A wire feeder rides on a welding robot's arm. Its motor side needs a removable cover that keeps spatter out and lets heat escape. Positions are from the frame's lower rear edge on that side: along, inward, up.

- The frame is 300 mm long and 199.8 mm high, with a 45° bevel of 26 mm along the upper edge.
- M4 threads in the side at 51 and 251 along, 12 up.
- M4 threads in the top at 39, 63, 239 and 263 along, 76.8 inward. The lid's hinges are screwed down through the same holes.
- The lid begins 87 mm inward.
- An 80 W motor comes within 4.8 mm of the frame's side plane.
- Spatter and grinding dust fall from above. The voltage inside is low.

One is needed for each of 400 robots a year.

Heat has to leave through the side, but a plain slot would let falling spatter in. Louvres that open downward do both jobs. There are twelve, in three columns of four, each 60 mm long and standing 4 mm proud. Each opens about 150 mm², some 1,800 mm² together; whether that cools the motor enough is to be tested. They are pressed outward, because the motor leaves only 4.8 mm inside.

The cover is one sheet of 1.2 mm DC01 with two 45° bends that follow the frame's bevel. These stiffen the long top edge. A turret press punches the outline and holes and forms the louvres in the same clamping, which a laser couldn't do. Then the sheet is bent and powder coated.

Two 4.5 mm holes near the lower edge take the side screws. Four along the top sit under the hinges, so the hinge screws hold the cover too. It ends just short of the lid.

The part in CadQuery (millimetres):

```python
"""Feeder cover. x runs along, y inward and z up; the frame's lower rear edge, from which the brief measures, is at (105, -74.8, 199)."""

import math
from itertools import product as pairs
import cadquery as cq

CLEAR = {3: 3.4, 4: 4.5, 5: 5.5, 6: 6.6, 8: 9, 10: 11, 12: 13.5, 16: 18}


def both(size, middle=0):
    return middle - size, middle + size


FEEDER_X, FEEDER_Y, FEEDER_Z, FEEDER_BEVEL = (105, 405), (-76, 86), (199, 400), 26
COVER_T = 1.2
SEAM_Y = 12
COVER_SCREW_X, COVER_SCREW_Z = (156, 356), 211
HINGE_PITCH = 24
HINGE_ROW = 10
HINGE_SCREW_X = [x for middle in COVER_SCREW_X for x in both(HINGE_PITCH / 2, middle)]
LOUVRE_L, LOUVRE_W, LOUVRE_H = 60, 11, 4
LOUVRES = list(pairs((176, 255, 334), (229, 250, 330, 351)))


def louvre(x, z, sunk):
    """A hood that opens downward, on the cover's outer face or sunk behind it."""
    low, high = both(LOUVRE_W / 2)
    ramp = (
        cq.Workplane("YZ")
        .polyline([(0, low), (0, high), (-LOUVRE_H, low)])
        .close()
        .extrude(LOUVRE_L / 2, both=True)
    )
    ends = (
        cq.Workplane("XY")
        .polyline([(side * (LOUVRE_L / 2 - rise), -rise) for side, rise in ((-1, 0), (1, 0), (1, LOUVRE_H), (-1, LOUVRE_H))])
        .close()
        .extrude(LOUVRE_W / 2, both=True)
    )
    return ramp.intersect(ends).translate((x, FEEDER_Y[0] + sunk, z))


y, (z0, z1) = FEEDER_Y[0], FEEDER_Z
middle_x = sum(FEEDER_X) / 2
shift = COVER_T * math.tan(math.radians(22.5))
outer = [(y, z1 - FEEDER_BEVEL), (y + FEEDER_BEVEL, z1)]
inner = [(y + COVER_T, z1 - FEEDER_BEVEL - shift), (y + FEEDER_BEVEL + shift, z1 - COVER_T)]


def bends(corners):
    """Selects the sheet's long edges at two corners of its section."""
    first, second = [cq.selectors.NearestToPointSelector((middle_x, *at)) for at in corners]
    return first + second


# bent sheet, with the inner radius equal to its thickness
cover = (
    cq.Workplane("YZ", origin=(FEEDER_X[0], 0, 0))
    .polyline([
        (y, z0 + 1), *outer, (SEAM_Y - 0.2, z1),
        (SEAM_Y - 0.2, z1 - COVER_T), *inner[::-1], (y + COVER_T, z0 + 1),
    ])
    .close()
    .extrude(FEEDER_X[1] - FEEDER_X[0])
    .edges(bends(outer)).fillet(2 * COVER_T)
    .edges(bends(inner)).fillet(COVER_T)
)

# louvres
for x, z in LOUVRES:
    cover = cover.union(louvre(x, z, 0))
for x, z in LOUVRES:
    cover = cover.cut(louvre(x, z, COVER_T))

# cover screws
cover = cover.cut(
    cq.Workplane("XZ", origin=(0, y, 0))
    .pushPoints([(x, COVER_SCREW_Z) for x in COVER_SCREW_X])
    .circle(CLEAR[4] / 2)
    .extrude(-COVER_T)
)

# hinge screws
cover = cover.cut(
    cq.Workplane("XY", origin=(0, 0, z1))
    .pushPoints([(x, SEAM_Y - HINGE_ROW) for x in HINGE_SCREW_X])
    .circle(CLEAR[4] / 2)
    .extrude(-COVER_T)
)

result = cover
```
